On a tyre changer, a helper carriage climbs a square rail to push stiff tyres down or lift them. One guide at each end of the carriage holds it to the rail.

- Datum: the rail's axis. The rail is 40 mm square with 2 mm corners.
- The carriage is a 70 x 70 x 6 mm box tube; the guide is welded across its end.
- Four bronze pads per guide run on the rail's faces. Each is 30 mm wide and 6 mm thick, with ears that hold it over a guide 25 mm long.
- Play must be adjustable on two adjoining sides and stay near 0.05 mm per face.
- A cylinder and a cover stand 38 mm from the axis.
- The load hangs up to 600 mm from the rail and puts about 10 kN sideways on each guide.
- Grease, soap and grit.
- 2,000 a year.

The ears of the pads ask for a plate 25 mm thick, so I laser cut the guide from S355 at that thickness. It is 72 mm square, 1 mm proud of the tube on every side as a ledge for the weld, and still 2 mm clear of the cylinder.

The window is 42 mm square, so steel never touches the rail. Each side has a notch 30.4 mm wide for its pad. On two adjoining sides the notch ends at the pad's back, and solid metal about 10 mm thick takes the load. On the other two it is 1 mm deeper, and two M12 screws, 18 mm apart, push each pad up to the rail. Two screws keep a pad from rocking, and share 10 kN as 5 kN each over about 9 mm of thread. They are M12 x 10, which end 26.05 + 10 = 36.05 mm from the axis: flush with the guide, about 2 mm clear of the cylinder, and with the whole thread in use. M12 x 12 would end at 38.05 mm, 2 mm out of the guide, and could rub on the cylinder as the carriage climbs. Where a dealer has none as short as 10 mm, M12 x 12 will do with 2 mm ground off the point and a new chamfer.

The pad's face sees 10,000 / (30 x 25) = 13 MPa, which greased bronze takes at this slow speed. The notches and threads are masked for powder coating.

The model, in CadQuery:

```python
"""Carriage guide."""

import cadquery as cq

GUIDE_PLATE = 25
GIB_WIDTH = 30
GIB_THICK = 6
GIB_PLAY = 0.05
GIB_SCREWS = (-9, 9)
RAIL_GIBS = {0: 10, 90: 10, 180: 0, 270: 0}  # each pad's side, and the length of its M12 screws, which end flush with the guide
RAIL = 40
CARRIAGE = 70


def guide_window(bar, gibs):
    """A window clear of the bar, with a notch for each pad; a pad that is set by screws has 1 mm of room behind it."""
    window = cq.Workplane("XY").box(bar + 2, bar + 2, GUIDE_PLATE, centered=(True, True, False))
    start = bar / 2 + GIB_PLAY
    for a, screw in gibs.items():
        notch = cq.Workplane("XY", origin=(start, 0, 0)).box(
            GIB_THICK + bool(screw), GIB_WIDTH + 0.4, GUIDE_PLATE, centered=(False, True, False)
        )
        if screw:
            holes = (
                cq.Workplane("YZ", origin=(start, 0, GUIDE_PLATE / 2))
                .pushPoints([(x, 0) for x in GIB_SCREWS])
                .circle(12 / 2)
                .extrude(40)
            )
            notch = notch.union(holes)
        window = window.union(notch.rotate((0, 0, 0), (0, 0, 1), a))
    return window


result = (
    cq.Workplane("XY")
    .rect(CARRIAGE + 2, CARRIAGE + 2)
    .extrude(GUIDE_PLATE)
    .edges("|Z")
    .fillet(8)
    .cut(guide_window(RAIL, RAIL_GIBS))
)
```
